Clean air leaves a filter through a vertical steel neck, 60 mm outside and 56 mm inside, on the axis of the filter's round lid. This part takes the air from there out through the side of the lid to a suction hose. It runs horizontally and meets the neck's axis at a right angle. The lid's wall is 2 mm steel with an outside radius of 206 mm and a 60.2 mm hole. Outside, a rubber cuff with a 60 mm bore needs 35 mm of grip and room for its clip. Suction reaches 250 mbar, and a 1.5 kg cartridge hangs from the neck. Build rate: 100 a year.

Neck and hose cuff both ask for 60 mm outside, so the part is a straight piece of 60 × 2 mm S235 tube. It keeps the neck's 56 mm bore, and the air meets no step.

The inner end is sawn at 45 degrees. With the same cut on the neck, the two tubes form a mitred elbow on the lid's axis. A bent elbow would need a larger radius inside the shallow lid.

From the lid's axis to the outer end it measures 264 mm. That is 58 mm beyond the wall: 35 mm for the cuff and 23 mm for reaching its clip and the weld. The tube is welded where it passes the lid's wall, so this joint also carries the hanging cartridge, and no bracket stands in the air. It is zinc plated together with the lid after welding.

CAD program (CadQuery, mm):

```python
"""Hose spigot.

z runs outward along the tube and +x points up. The origin lies 200 mm from the lid's axis, 6 mm inside the outer face of its wall.
"""

from math import radians, tan
import cadquery as cq

HOSE_D = 60
BIN_D = 412
SPIGOT_L = 64


def mitred_tube(angle, start, end):  # takes 60 mm suction hose
    reach = 2 * HOSE_D
    drop = reach * tan(radians(angle))
    waste = (
        cq.Workplane("XZ")
        .polyline([(-reach, start + drop), (reach, start - drop), (-reach, start - drop)])
        .close()
        .extrude(HOSE_D, both=True)
    )
    return (
        cq.Workplane("XY", origin=(0, 0, start - HOSE_D))
        .circle(HOSE_D / 2)
        .circle((HOSE_D - 4) / 2)
        .extrude(end - start + HOSE_D)
        .cut(waste)
    )


HOSE_SPIGOT = (6 - BIN_D / 2, SPIGOT_L)

result = mitred_tube(45, *HOSE_SPIGOT)
```
